The last piece of a 210 kg robot arm joins the wrist's reducer to the customer's tool, 200 a year. The reducer's output is a flat disc of 130 mm diameter that stands 6.5 mm proud of its 156 mm case; it has twelve M10 threads on a 102 mm circle, a 6 mm diamond pin on that circle, and a 35 mm opening in the middle into the grease room, which must be closed but stay refillable; an 80 × 2 mm O-ring in the disc's face, inside the ring of threads, seals against the flange. The tool face lies 25 mm beyond that disc and follows ISO 9409-1-125-6-M10 with an 80 H7 recess and a 10 H7 pin hole, a 6 mm gauge pin enters radially 10 mm from the disc on the pin hole's side, and the drive turns the joint with up to 2050 N m.

Two faces have to run true to each other, so this is a turned piece, with the hole patterns milled afterwards. I choose 42CrMo4 because customers will use the M10 threads again and again, and a nickel coat guards it against rust.

The outside is 160 mm. A 5 mm lip reaches over the 130 mm disc and centres the flange, and stops 1.5 mm short of the case. Twelve M10 screws sit in counterbores 11 mm deep, so their heads lie 1 mm under the tool face. At 45 kN each they hold 12 × 45 × 0.15 × 0.051 = 4.1 kN m by friction, twice the peak.

The six tool threads are 16 mm deep and blind. A tapped M10 × 1 hole in the middle of the recess takes a plug and is a filling point. The recess is 8 mm deep.

CAD program (FreeCAD, mm):

```python
"""Tool flange."""

import math
import FreeCAD as App
import Part
from FreeCAD import Vector

WAYS = {"-y": Vector(0, -1, 0), "+z": Vector(0, 0, 1), "-z": Vector(0, 0, -1)}
PITCH = {10: 1.5}  # ISO 261
TAP_DRILL = {10: 8.5}
CLEARANCE = {10: 11}  # ISO 273
COUNTERBORE = {10: 18}
DRILL_POINT = 118
PLUG = (10, 1, 8)  # DIN 906 taper plug: thread, pitch, length
GAUGE = 6  # the two pins that the joint's zero is set with
EDGE_BREAK = 0.5  # on the cut edges that a hand meets


def polar(r, angle, z):
    return Vector(r * math.cos(math.radians(angle)), r * math.sin(math.radians(angle)), z)


def circle_of(d, count, z, start=0.0):
    return [polar(d / 2, start + 360 * k / count, z) for k in range(count)]


HAND = 250
OUT_6 = -225
OUT_D = 130
OUT_BOLTS = (102, 12, 10)  # circle, count, thread
SCREW_GRIP = 14
DOWEL = (6, 16)  # diameter, length
TOOL_FLANGE, TOOL_RECESS, TOOL_CIRCLE, TOOL_PIN, FLANGE_LIP = 160, (80, 8), 125, (10, 12), 5
TOOL_FACE = HAND + OUT_6
PLUG_BORE = PLUG[0] - PLUG[1]


def turned(profile):
    """A profile of (radius, place along the axis) revolved."""
    points = [Vector(r, 0, z) for r, z in profile]
    face = Part.Face(Part.makePolygon(points + points[:1]))
    return face.revolve(Vector(0, 0, 0), Vector(0, 0, 1), 360)


def drill(shape, at, way, d, depth, thread=(), flat=False, lead=0):
    """Like holes. way: out of the metal; depth: of the full diameter; thread: size and depth; flat: a counterbore or spot face;
    lead: the chamfer of the mouth."""
    r = d / 2
    top = thread[0] / 2 if thread else r
    profile = [(0, 0), (top + lead, 0)]
    if lead:
        profile.append((top, -lead))
    if thread:
        profile += [(top, -thread[1]), (r, -thread[1])]
    profile.append((r, -depth))
    point = 0 if flat else r / math.tan(math.radians(DRILL_POINT / 2))
    profile.append((0, -depth - point))
    tool = turned(profile)
    turn = App.Rotation(Vector(0, 0, 1), WAYS[way])
    return shape.cut([tool.transformed(App.Placement(p, turn).toMatrix()) for p in at])


def broken(profile):
    """A profile whose corners (radius, z, c) are chamfered by c."""
    points = []
    for k, (r, z, *c) in enumerate(profile):
        if not c:
            points.append((r, z))
            continue
        for other in (profile[k - 1], profile[(k + 1) % len(profile)]):
            reach = math.hypot(other[0] - r, other[1] - z)
            points.append((r + (other[0] - r) * c[0] / reach, z + (other[1] - z) * c[0] / reach))
    return points


def flange_profile():
    r, recess, floor = TOOL_FLANGE / 2, TOOL_RECESS[0] / 2, TOOL_FACE - TOOL_RECESS[1]
    # the grease hole is tapped for a taper plug
    thread_end = floor - PLUG[2] - 2 * PLUG[1]
    return broken([(r, -FLANGE_LIP, 1.5), (r, TOOL_FACE, 1.5), (recess, TOOL_FACE, 1), (recess, floor),
                   (PLUG[0] / 2, floor), (PLUG[0] / 2, thread_end), (PLUG_BORE / 2, thread_end), (PLUG_BORE / 2, 0),
                   (OUT_D / 2, 0), (OUT_D / 2, -FLANGE_LIP, 0.5)])


flange = turned(flange_profile())

# tool threads and pin
flange = drill(flange, circle_of(TOOL_CIRCLE, 6, TOOL_FACE), "+z", TAP_DRILL[10], 16 + 2.5 * PITCH[10],
               thread=(10, 16), lead=EDGE_BREAK)
flange = drill(flange, [polar(TOOL_CIRCLE / 2, 270, TOOL_FACE)], "+z", *TOOL_PIN, lead=EDGE_BREAK)

# gauge pin
flange = drill(flange, [Vector(0, -TOOL_FLANGE / 2, 10)], "-y", GAUGE, 8)

# screws to the reducer's output
circle, count, m = OUT_BOLTS
flange = drill(flange, circle_of(circle, count, TOOL_FACE, 180 / count), "+z", COUNTERBORE[m], TOOL_FACE - SCREW_GRIP,
               flat=True, lead=EDGE_BREAK)
flange = drill(flange, circle_of(circle, count, SCREW_GRIP, 180 / count), "+z", CLEARANCE[m], SCREW_GRIP + 0.5)

# the diamond pin that clocks the flange on the reducer's output
flange = drill(flange, [polar(circle / 2, 360 / count, 0)], "-z", DOWEL[0], DOWEL[1] / 2 + 2)

result = flange
Part.show(result)
```
